- Job: carry dirty water in a pool cleaner from a suction nozzle up to the filter basket, 16 m³/h with leaves and 10 mm seeds.
- Datum: robot's centre line; y is negative to the front, z is height above the floor.
- Lower end: butts on the ABS nozzle at z 62, centred at y -81. The nozzle's mouth is 200 x 22 mm clear and 204.4 x 26.4 mm outside, corners 4 mm inside. The joint is permanent.
- Upper end: stops under a deck at z 185, below an opening of 203 x 25 mm centred at y -103. A recess of 208.6 x 30.6 mm there takes the duct's end.
- Room: a chassis wall stands in front, at y -97 at the lower end and further forward above. The basket's front face leans from y -64 at z 100 to y -84 at z 196.
- Environment: chlorinated or salt water to 35 °C.
- 30,000 a year.

The two ends are 22 mm apart in y over a rise of 123 mm, so the duct is a straight tube leaning forward by 10 degrees. It passes between chassis and basket without a bend where leaves could lodge.

The clear section grows steadily from 200 x 22 to 203 x 25 mm. Nothing narrows on the way up, and the flow of 4.4 l/s runs at about 1.0 m/s below and 0.9 m/s above.

The same growth, 1.5 mm a side, is about 0.7 degrees of draft. The duct is therefore injection moulded with the tool's pull along the bore and one core drawn from the wide top, without slides. ABS bonds well to the ABS nozzle.

The wall is 2.2 mm all round, so the lower end matches the nozzle's outside for a flush butt joint. The upper end measures 207.4 x 29.4 mm and sits in the deck's recess with 0.6 mm to spare on each side.

The part in CadQuery (millimetres):

```python
"""Inlet duct. It rises from the nozzle to the underside of the deck"""

import cadquery as cq

TUB_TOP = 185
DUCT_WALL = 2.2
DUCT = [(62, -81, 200, 22), (TUB_TOP, -103, 203, 25)]  # z, y, clear width and depth


def duct_section(row, grow=0.0):
    z, y, width, depth = row
    section = cq.Sketch().rect(width + 2 * grow, depth + 2 * grow).vertices().fillet(4 + grow)
    return section.reset().moved(cq.Location(cq.Vector(0, y, z)))


def duct_body(rows, inside=False):
    sections = [duct_section(row, 0 if inside else DUCT_WALL) for row in rows]
    return cq.Workplane("XY").placeSketch(*sections).loft(ruled=True)


tube = duct_body(DUCT).cut(duct_body(DUCT, True))

result = tube
```
